- Carries the coil of a 24 V holding brake and the socket that feeds it.
- Datum: the iron yoke's pole faces at z = 0, with z into the yoke.
- It lies in a ring-shaped pocket, 28 mm inside, 41 mm outside and 19.5 mm deep, open at z = 0. Resin then fixes it and closes the front.
- A slot 6.5 mm wide runs through the yoke's outer wall over its whole length, at 0°. The yoke's rim is at radius 24.97.
- The socket is 4.5 mm radially, 5.9 mm across and 6 mm long. It stands in that slot at radius 22.6, with its mouth toward z = 0.
- Winding: 1340 turns of 0.22 mm enamelled wire, 8.5 W, always on while the motor runs. The first turn's end must reach the socket without crossing the layers.
- Surroundings at about 100 °C; flame-retardant.
- 20,000 a year.

The pocket sets the outside, so every tenth of wall is lost to copper. Glass-filled PBT of V0 grade stands the heat and moulds thin. The barrel wall is 0.9 to 1.05 mm; the cheeks are 0.9 mm at the rim and 1.1 at the root, where the wire pushes.

The spool is 40.65 mm outside and 19 mm long. That leaves 0.17 mm around it and 0.5 mm in front for resin. Its bore widens from 28.35 to 28.65 mm, so the core pulls out.

A lug on the rear cheek, 5.9 mm wide, reaches into the yoke's slot with 0.3 mm to spare on each side. It ends at radius 24.6, inside the yoke's rim, and the socket is bonded to its front. A slot 1.2 mm wide in the same cheek leads the wire's inner end outward, clear of the layers.

The mould's halves part across the axis, since the cheeks would lock them along it, and form the winding room; slides form the bore and ends.

The model, in FreeCAD:

```python
"""Brake bobbin; z = 0 is its front, which lies 0.5 mm behind the yoke's pole faces."""

import FreeCAD as App
import Part
from FreeCAD import Vector

POCKET_IN = 28
POCKET_OUT = 41
BOBBIN_L = 19
BOBBIN_WALL = 0.9
BOBBIN_PLAY = 0.35
START_SLOT_W = 1.2
COIL_SOCKET_X = 22.6
COIL_SOCKET_W = 5.9


def filled(profile):
    """A profile (radius, z) closed along the axis."""
    corners = [(0, profile[0][1]), *profile, (0, profile[-1][1])]
    points = [Vector(r, 0, z) for r, z in corners]
    return Part.Face(Part.makePolygon(points + points[:1]))


BOBBIN_BORE = POCKET_IN + BOBBIN_PLAY
BOBBIN_BARREL = BOBBIN_BORE + 2 * BOBBIN_WALL + 0.3
BOBBIN_RIM = (POCKET_OUT - BOBBIN_PLAY) / 2
LUG_END = COIL_SOCKET_X + 2


def bobbin_profile():
    """The outside of the spool; its cheeks thin toward their rims."""
    root = BOBBIN_WALL + 0.2
    return [(BOBBIN_RIM, 0), (BOBBIN_RIM, BOBBIN_WALL), (BOBBIN_BARREL / 2, root), (BOBBIN_BARREL / 2, BOBBIN_L - root),
            (BOBBIN_RIM, BOBBIN_L - BOBBIN_WALL), (BOBBIN_RIM, BOBBIN_L)]


def start_slot():
    """In the rear cheek: the wire's inner end lies in it, clear of the layers, on its way to the socket."""
    r = START_SLOT_W / 2
    x1 = BOBBIN_BARREL / 2 + 1
    x2 = BOBBIN_RIM + 1
    a = Vector(x1, -r, BOBBIN_L)
    b = Vector(x2, -r, BOBBIN_L)
    c = Vector(x2, r, BOBBIN_L)
    d = Vector(x1, r, BOBBIN_L)
    wire = Part.Wire([
        Part.LineSegment(a, b).toShape(),
        Part.Arc(b, Vector(x2 + r, 0, BOBBIN_L), c).toShape(),
        Part.LineSegment(c, d).toShape(),
        Part.Arc(d, Vector(x1 - r, 0, BOBBIN_L), a).toShape(),
    ])
    return Part.Face(wire).extrude(Vector(0, 0, -2 * BOBBIN_WALL))


bobbin = filled(bobbin_profile()).revolve(Vector(0, 0, 0), Vector(0, 0, 1), 360)
roots = [e for e in bobbin.Edges
         if isinstance(e.Curve, Part.Circle) and abs(e.Curve.Radius - BOBBIN_BARREL / 2) < 1e-4]
bobbin = bobbin.makeFillet(0.4, roots)

# the lug that carries the socket
lug = Part.makeBox(LUG_END - BOBBIN_RIM + 1, COIL_SOCKET_W, BOBBIN_WALL,
                   Vector(BOBBIN_RIM - 1, -COIL_SOCKET_W / 2, BOBBIN_L - BOBBIN_WALL))
bobbin = bobbin.fuse(lug).removeSplitter()

core = Part.makeCone(BOBBIN_BORE / 2 + 0.15, BOBBIN_BORE / 2, BOBBIN_L)
bobbin = bobbin.cut(core).cut(start_slot())

result = bobbin
Part.show(result)
```
